- Senses a regulator's outlet pressure: gas below it balances a spring above it, and its movement opens a poppet.
- Heights are from the ledge under its rim. The recess is 38 mm in diameter, and the room beneath is 35.
- A land from 35 to 35.9 mm in diameter clamps the rim.
- Above the middle lies a plate with a flat 16 mm face. From 1 mm above that face, the plate widens to 23 mm.
- Below the middle is the poppet's 2.5 mm pin, whose tip is level with the ledge when shut.
- Travel: 0.6 mm down and 0.5 mm up. Full flow needs 0.1 mm.
- Spring force up to 90 N; outlet up to 1.4 bar. The pressure should droop little with flow.
- Acetylene or nitrogen; no copper or silver.
- 600 a year.

A flat foil stiffens as it moves, which would make the outlet pressure sag. This one is therefore rippled between plate and rim, so that it unrolls instead of stretching.

It is nickel alloy 625, 0.08 mm thick, blanked, pressed in a die and heat-set. The centre is flat to 8 mm radius, exactly the plate's face. Two ripples follow, each 4.5 mm wide and 0.4 mm high. Both bulge upward and stay 0.6 mm below the plate's wider part at rest.

From 17 mm radius the rim is flat again and covers the land. At 37.8 mm outside diameter it is centred by the recess with 0.1 mm to spare all round.

Over the flexing zone the gas acts on about 534 mm². The stiffness is estimated at 32 N/mm, so the 0.1 mm needed for full flow costs 3.2 N, or 0.06 bar. Both that and the fatigue life have to be tested.

The part in CadQuery (millimetres):

```python
"""Regulator diaphragm."""

import cadquery as cq

REG_FOIL = 0.08
REG_FOIL_D = 37.8
RIPPLES = (8, 12.5, 17)
RIPPLE_H = 0.4
thick = REG_FOIL
d = REG_FOIL_D

first, edge = RIPPLES[0], d / 2
waves = list(zip(RIPPLES, RIPPLES[1:]))

profile = cq.Workplane("XZ").moveTo(0, 0).lineTo(first, 0)
for a, b in waves:
    profile = profile.threePointArc(((a + b) / 2, RIPPLE_H), (b, 0))
profile = profile.lineTo(edge, 0).lineTo(edge, thick).lineTo(RIPPLES[-1], thick)
for a, b in reversed(waves):
    profile = profile.threePointArc(((a + b) / 2, thick + RIPPLE_H), (a, thick))

result = profile.lineTo(0, thick).close().revolve(360, (0, 0, 0), (0, 1, 0))
```
